Each of a robot's four steering motors sits in an aluminium case that needs a lid against spray, which makes 400 lids a year; mechanics open it to reach the plugs inside. On the case's top face, with the steering axis as datum, the case is 44 mm wide, reaches 25 mm outward and 55 mm inward, and has 4 mm corner radii; its opening is 32 mm wide, runs from 21 mm outward to 51 mm inward and has 6.5 mm corner radii; four M3 x 70 cap screws go down at 17.5 mm either side, 20.5 outward and 50.5 inward, into a plate threaded right through, whose underside is 66 mm below and which no screw tip may pass. Cables up to 3 mm thick rise at the axis and arch over to sockets about 40 mm inward, coming within 3 mm of the case's top, and must not be pinched.

The lid seals a flat joint with liquid gasket under four screws 71 mm apart, so it must stay flat between them. I mill it 7 mm thick from 6061 flat bar, to the case's outline, and anodise it.

The screws' length sets the step at each corner. Seen from the case's top, 70 mm of screw may reach down 66 mm at most, so the heads must sit at least 4 mm up. That holds only for screws of nominal length: a 70 mm screw may be 0.6 mm too long, so the heads need at least 4.6 mm. At 4.5 mm the longest screw's tip would pass the plate's underside by 0.1 mm. I cut the corners down by 2 mm, to 5 mm. The tips then end 1 mm short of the underside, and the longest screw's still 0.4 mm short. The notches are open to the outside, so water runs off.

Below, a pocket of 22 x 58 mm, 3.5 mm deep, runs from the axis to over the sockets and gives the arching cables more room. It stays 2.5 mm clear of the corner notches sideways, so the lid is nowhere thinner than 3.5 mm.

The model, in CadQuery:

```python
"""Motor lid."""

import math
import cadquery as cq

CLEAR = {2.5: 2.9, 3: 3.4, 3.5: 4, 4: 4.5, 5: 5.5, 6: 6.6, 8: 9}  # clearance holes
SIDES = (-1, 1)
CASE_WIDTH, CASE_IN, CASE_OUT, CASE_R = 44, 55, 25, 4
LID_HEIGHT = 7
LID_STEP = 2  # keeps even a screw 0.6 over length inside the plate
LID_NOTCH = 8
CASE_BOLTS = [(side * 17.5, y) for side in SIDES for y in (CASE_OUT - 4.5, 4.5 - CASE_IN)]


def rounded_box(width, length, radius, height, places, z=0):
    """A rounded rectangle, extruded up from z at each of places."""
    return (
        cq.Workplane("XY", origin=(0, 0, z))
        .pushPoints(places)
        .rect(width, length)
        .extrude(height)
        .edges("|Z")
        .fillet(radius)
    )


CASE_PLAN, CASE_MIDDLE = (CASE_WIDTH, CASE_IN + CASE_OUT, CASE_R), (0, (CASE_OUT - CASE_IN) / 2)
LID_NOTCHES = [(x + math.copysign(LID_NOTCH / 2, x), y + math.copysign(LID_NOTCH / 2, y)) for x, y in CASE_BOLTS]
LID_ROOM, LID_ROOM_AT = (22, 58, 5, 3.5), (0, -23)

notches = rounded_box(
    2 * LID_NOTCH, 2 * LID_NOTCH, LID_NOTCH / 2, LID_STEP, LID_NOTCHES, LID_HEIGHT - LID_STEP
)
room = rounded_box(*LID_ROOM, [LID_ROOM_AT])

lid = (
    rounded_box(*CASE_PLAN, LID_HEIGHT, [CASE_MIDDLE])
    .cut(notches)
    .cut(room)
    .faces(">Z")
    .workplane(origin=(0, 0, LID_HEIGHT))
    .pushPoints(CASE_BOLTS)
    .hole(CLEAR[3])
)

result = lid
```
